This part joins the free ends of two lift levers and is the bearing housing for the frame they raise. Measured from its middle, the levers are 30 mm wide box tubes centred 95 mm to each side, each with a 34 mm cross hole; a 20 mm axle runs right through, in flanged polymer bushes of 23 mm outside diameter with an 11 mm shank, and the frame's bosses face it at 184 mm to each side, where 4 mm must remain for a bush flange, a shim and play. With the table upright nearly the whole 3,000 N rests here, half at each end, while the levers swing 47.5 degrees; 40 are needed a year.

The levers' 34 mm holes set the outside and the bosses set the length, 360 mm. What is left to choose is the wall. Thick S355 tube with a 22 mm bore clears the 20 mm axle by 1 mm all round, and needs only a light cut to open each end to the 23 mm bush seat.

The outside is 33.9 mm, turned over the whole length. A full 34 mm would leave no clearance to slide the tube through the holes of both levers, and the 0.1 mm takes only about 1% off the section's strength.

The seats are 18 mm deep, so an 11 mm shank never bottoms. They are reamed after the tube is welded to the levers, because the heat would pull finished seats out of line.

Each end overhangs its lever by about 65 mm to the middle of the bush. Half the load makes 1,500 N x 65 mm = 97 N m, or 31 MPa on 3,150 mm³. That low stress suits a welded joint that is loaded again at every lift.

CAD program (build123d, mm):

```python
"""Foot end tube."""

import math
from build123d import *

BUSH_SEAT = 23
BOSS_D = 34
FOOT_END_X = 180
ROUND_WALL = 6
X = Vector(1, 0, 0)
Z = Vector(0, 0, 1)
ADD, CUT, SIDES, THROUGH = Mode.ADD, Mode.SUBTRACT, (-1, 1), 2000


def drawn(path):
    """A face from rows of (start, middle, end) of arcs, joined by straight lines; a sharp corner is a row of one point."""
    with BuildSketch() as sketch:
        with BuildLine():
            for row, after in zip(path, path[1:] + path[:1]):
                if len(row) == 3:
                    ThreePointArc(*row)
                if (row[-1] - after[0]).length > 1e-6:
                    Line(row[-1], after[0])
        make_face()
    return sketch.sketch


def outline(*corners):
    """A polygon through (u, v) or, with a rounded corner, (u, v, radius)."""
    points, path = [Vector(c[0], c[1]) for c in corners], []
    for k, (corner, point) in enumerate(zip(corners, points)):
        if len(corner) < 3 or not corner[2]:
            path.append((point,))
            continue
        a, b = (points[k - 1] - point).normalized(), (points[(k + 1) % len(points)] - point).normalized()
        half = math.acos(a.dot(b)) / 2
        reach, rise = corner[2] / math.tan(half), corner[2] / math.sin(half) - corner[2]
        path.append((point + a * reach, point + (a + b).normalized() * rise, point + b * reach))
    return drawn(path)


def disc(d, u=0, v=0):
    with BuildSketch() as sketch:
        with Locations((u, v)):
            Circle(d / 2)
    return sketch.sketch


def side(sketch, x0, x1, mode=ADD):
    """Extrudes a (y, z) sketch across the table."""
    extrude(Plane.YZ.offset(x0) * sketch, x1 - x0, dir=X, mode=mode)


def rod(at, way, d, length, mode=ADD):
    extrude(Plane(at, z_dir=way) * disc(d), length, dir=way, mode=mode)


def turned(*corners, at=(0, 0, 0), way=Z, mode=ADD):
    """Revolves a (radius, height) outline."""
    revolve(Plane(at, z_dir=way).location * (Plane.XZ * outline(*corners)), Axis(at, way), mode=mode)


def hole(at, way, d, depth=THROUGH, sink=0, point=False):
    """A hole from its mouth, with a 90 degree countersink of diameter sink; it may end in the drill's point."""
    mouth = [(sink / 2, 0), (d / 2, (sink - d) / 2)] if sink else [(d / 2, 0)]
    turned((0, 0), *mouth, (d / 2, depth), (0, depth + 0.3 * d * point), at=at, way=way, mode=CUT)


def cross_holes(d, *places):
    """Through holes along x."""
    for y, z in places:
        rod((-THROUGH / 2, y, z), X, d, THROUGH, CUT)


def plate(sketch, t):
    """A plate that stands along the table, about x = 0."""
    side(sketch, -t / 2, t / 2)


half = FOOT_END_X
seats = True

with BuildPart() as part:
    plate(disc(BOSS_D - 0.1), 2 * half)  # slides through the levers' BOSS_D holes
    cross_holes(BOSS_D - 2 * ROUND_WALL, (0, 0))
    for s in SIDES * seats:
        hole((s * half, 0, 0), X * -s, BUSH_SEAT, 18)

result = part.part
```
